One rear wheel's share of a car rests on this spring, which stands round a damper.

- Length at full droop: 260.7 mm between two rubber pads, with at least 1,000 N.
- Rate: 50 to 70 N/mm.
- Shortens by 120 mm at full bump and 138 mm in the worst blow. The body turns must not close.
- Lower seat: a flat ring from 76 to 106 mm diameter. The rubber pad on it can carry a rising wire.
- Upper seat: a ring from 49 to 81 mm diameter. Its pad is flat.
- Inside: a boot 69 mm across over most of the length. Outside: 125 mm.
- Salt, stones, −30 to +80 °C.
- 200,000 a year, for the life of the car.

The seats set the ends: a 94 mm mean diameter below, and 68 mm for the top turn, which is 80.5 mm outside. With 12.5 mm wire the body is 81.5 mm inside, clear of the boot.

About 5.64 of the 6.75 turns work, which gives 79,000 × 12.5⁴ / (8 × 94³ × 5.64) = 51.5 N/mm. Half a turn more in the body would give only 47 N/mm, and miss the rate by 3 N/mm.

The wire is hard worked, so the spring is only 22 mm longer free than fitted: 282.7 mm. The model shows it as fitted. It has 51.5 × 22 = 1,130 N at full droop and 51.5 × 142 = 7,310 N at full bump, about 1,070 MPa in shear. The softer spring, 30 mm longer free than fitted, would carry 1,410 + 47 × 120 = 7,050 N there, about 1,030 MPa. So the right rate costs only about 4% more stress.

So the steel is chrome-silicon 54SiCr6, coiled, hardened, tempered, peened, preset and coated. Its life is to be tested.

The 42.3 mm pitch leaves 29.8 mm between turns, of which the worst blow uses about 24.5 mm. The whole body has this pitch: if its first 60° rose at only 15 mm a turn, about 26 mm would be left there. Both ends lie flat for over half a turn. The upper tip clears the next turn by over 2 mm at full bump; with 20° more wire it would be less than 1 mm.

Half a turn less also brings the wire in on the opposite side at the top. So the upper pad's designer is asked to turn that pad's lip by 180°, to follow the wire.

CAD program (CadQuery, mm):

```python
"""Spring."""

import math

import cadquery as cq

WIRE, COIL_R, END_R, COIL_PITCH = 12.5, 47, 34, 42.3
COIL_START = 135
STEP_R = (COIL_R + END_R) / 2
COILS = [(105, COIL_R, 0), (90, COIL_R, 0), (30, COIL_R, 24), (120, COIL_R, 72), (1700, COIL_R, COIL_PITCH),  # degrees, radius, pitch
         (100, STEP_R, 63), (40, STEP_R, 33), (40, STEP_R, 12), (105, END_R, 0), (100, END_R, 0)]  # both tips stay clear of the next turn to full bump


def polar(radius, angle, z=0):
    a = math.radians(angle)
    return cq.Vector(radius * math.cos(a), radius * math.sin(a), z)


start, bearing = polar(COIL_R, COIL_START), COIL_START
points = [start]
for turn, radius, pitch in COILS:
    centre, steps = points[-1] - polar(radius, bearing), round(turn / 15)
    points += [centre + polar(radius, bearing + turn * k / steps, pitch * turn / 360 * k / steps) for k in range(1, steps + 1)]
    bearing += turn

path = cq.Workplane("XY").spline(points)

result = (
    cq.Workplane(cq.Plane(origin=start, normal=path.val().tangentAt(0)))
    .circle(WIRE / 2)
    .sweep(path, isFrenet=True)
)
```
